A tubular housing has to be fixed over an electrical feedthrough on the air side of a vacuum flange. The feedthrough has no thread to spare for it, so an adapter is needed, 120 a year.

- Datum: the outer face of the feedthrough's CF16 flange, 34 mm across, with a 19 mm neck in the middle.
- Six M4 cap screws, 20 mm long, on a 27 mm circle from 0 degrees, hold the feedthrough and may hold the adapter too. Their threads start 7.8 mm below the datum and need at least 6 mm of engagement.
- The housing has a 35 mm bore and a 1.5 mm wall. Its inner step will rest on the screw heads.
- One M2.5 × 6 screw, from the side at 90 degrees, holds the housing.
- It takes hand force from plugging and unplugging, and a bake at 200 °C.

The screws that seal the feedthrough can clamp a ring under their heads, so the adapter needs no fixing of its own. It is turned from 304 stainless, which does not rust in the bakes; it is not welded, so a low-carbon grade is not needed.

The thickness is 6 mm. The 20 mm screws then still have 20 - 6 - 7.8 = 6.2 mm in their threads, and the M2.5 side hole has 1.75 mm of metal above and below it.

The outside is 34.9 mm, which guides the housing with 0.1 mm of play. The 19.5 mm bore clears the neck. Six 4.3 mm holes leave 1.8 mm of wall outside and 1.6 mm inside. The side hole at 90 degrees runs between the holes at 60 and 120, and the housing's screw engages it by about 4.4 mm.

The model, in OpenSCAD:

```openscad
// Housing ring.

$fn = 96;
eps = 0.01;

MINI_D = 34;
MINI_BOLTS = 6;
MINI_CIRCLE = 27;
SLIP = 0.1;  // play on the diameter of what slips together
CLEAR = 4.3;  // holes for M4 screws
HOUSING_THREAD = 2.5;
HOUSING_BORE = 35;
CARRIER_BORE = 19.5;
CARRIER_T = 6;  // the ring under the CF16 screws that carries a housing

module bore(d, z0, z1) {
    translate([0, 0, z0 - eps])
        cylinder(d = d, h = z1 - z0 + 2 * eps);
}

// A hole that runs away from the axis.
module cross_hole(d, z, r0, r1, angle = 0) {
    rotate([0, 0, angle])
        translate([r0, 0, z])
            rotate([0, 90, 0])
                cylinder(d = d, h = r1 - r0);
}

module ring() {
    difference() {
        cylinder(d = HOUSING_BORE - SLIP, h = CARRIER_T);
        bore(CARRIER_BORE, 0, CARRIER_T);
        for (i = [0 : MINI_BOLTS - 1])
            rotate([0, 0, i * 360 / MINI_BOLTS])
                translate([MINI_CIRCLE / 2, 0, 0])
                    bore(CLEAR, 0, CARRIER_T);
        cross_hole(HOUSING_THREAD, CARRIER_T / 2, 0, MINI_D, 90);
    }
}

ring();
```
